A refillable pH electrode is topped up with 3 mol/L KCl through a hole in its shaft. The hole must be shut in transport and stay open while measuring, so that air can follow the liquid. The closure may not come off.

Datum: the electrode's tip for z; x outward from its axis; mm.
- Shaft: radius 6, wall about 1.3. Hole 3.5 across at z 121.3.
- Handle: begins at z 125.5. On it a channel 6.2 wide, floor at x 7.3, rim at x 9, runs up to z 172.1.
- Two 2.5 holes in the channel's floor, at z 151 and 166, through about 2.3 of wall.
- The shaft below z 115 must stay clear for stands.
- A wet finger opens it. Salt solution, 0 to 60 °C.
- 20,000 a year.

Silicone resists the salt, seals without a separate ring and bends for years, so plug, hinge and fastening become one compression moulding.

The strap is 6 mm wide and 2.3 mm thick. It runs from z 117.3 to 172 and lies in the channel above z 125.5. Two buttons on its upper half, 3 mm thick with 3.7 mm heads, pull through the 2.5 mm holes and hold it to the handle.

At z 144.3 a round notch behind and a fine groove in front thin it to 0.8 mm. The lower half folds outward there. Its end is thickened inward by 1.3 mm to lie on the shaft, and carries a plug 4.1 mm across, squeezed 15% in the 3.5 mm hole. The plug's tip is tapered so that it finds the hole.

To keep the flap open, two ears just below the hinge make it 7.1 mm wide. Shut, they are squeezed in the channel; opened, they spring out and rest on its rim.

The part in OpenSCAD (millimetres):

```openscad
// Fill strap.

$fn = 96;

SHAFT_D = 12;
FILL_Z = 121.3;
FILL_D = 3.5;
HANDLE_LOW = 125.5;
STRAP_W = 6;
STRAP_BACK = 7.3;
STRAP_OUT = 9.6;
STRAP_LOW = 117.3;
STRAP_HINGE = 144.3;
STRAP_HIGH = 172;
STRAP_STUDS = [151, 166];
STRAP_SEAM = 0.3;

CORNER_R = STRAP_W / 2 - 0.5;
EDGE_R = 0.7;
eps = 0.01;

// Children drawn in XY stand in the YZ plane at x and rise along +x
module on_yz(x = 0) {
    translate([x, 0, 0]) rotate([90, 0, 90]) children();
}

// A half section (r, z) turned about z.
module turned(profile) {
    rotate_extrude() polygon(profile);
}

// One corner of the strap, with its outer edge rounded
module corner(h) {
    rotate_extrude() {
        square([CORNER_R, h - EDGE_R]);
        square([CORNER_R - EDGE_R, h]);
        translate([CORNER_R - EDGE_R, h - EDGE_R]) circle(EDGE_R);
    }
}

// The full outline, from the shaft to the outer face
module blank() {
    on_yz(SHAFT_D / 2)
        hull()
            for (y = [-1, 1] * (STRAP_W / 2 - CORNER_R), z = [STRAP_LOW + CORNER_R, STRAP_HIGH - CORNER_R])
                translate([y, z, 0]) corner(STRAP_OUT - SHAFT_D / 2);
}

// It thins the strap to a hinge, from the side that opens.
module strap_notch() {
    translate([STRAP_BACK, 0, STRAP_HINGE])
        rotate([90, 0, 0])
            cylinder(r = 1.2, h = STRAP_W + 2 * eps, center = true);
}

// The upper half is buttoned to the handle; the lower half hinges at the seam and plugs the fill hole
module strap() {
    difference() {
        blank();
        // above the tab, the back clears the handle
        translate([STRAP_BACK, -STRAP_W / 2 - eps, HANDLE_LOW - 0.3])
            mirror([1, 0, 0])
                cube([STRAP_BACK - SHAFT_D / 2 + eps, STRAP_W + 2 * eps, STRAP_HIGH - HANDLE_LOW + 1]);
        translate([STRAP_OUT, 0, STRAP_HINGE])
            cube([2 * STRAP_SEAM, STRAP_W + 2 * eps, 2 * STRAP_SEAM], center = true);
        strap_notch();
    }

    // ears: squeezed in the channel when shut, they spring out over its rim
    on_yz(STRAP_BACK)
        translate([0, STRAP_HINGE - 3.5, 0])
            linear_extrude(1)
                offset(r = 0.5) square([STRAP_W + 1.1 - 1, 2 - 1], center = true);

    // fill plug
    on_yz()
        translate([0, FILL_Z, 0])
            turned([
                [0, 3.6], [FILL_D / 2 - 0.3, 3.6], [FILL_D / 2 + 0.3, 4.2],
                [FILL_D / 2 + 0.3, SHAFT_D / 2 + eps], [0, SHAFT_D / 2 + eps]
            ]);

    // studs
    for (z = STRAP_STUDS)
        on_yz()
            translate([0, z, 0])
                turned([
                    [0, 3.6], [1.1, 3.6], [1.85, 4.6], [1.5, 4.6],
                    [1.5, STRAP_BACK + eps], [0, STRAP_BACK + eps]
                ]);
}

strap();
```
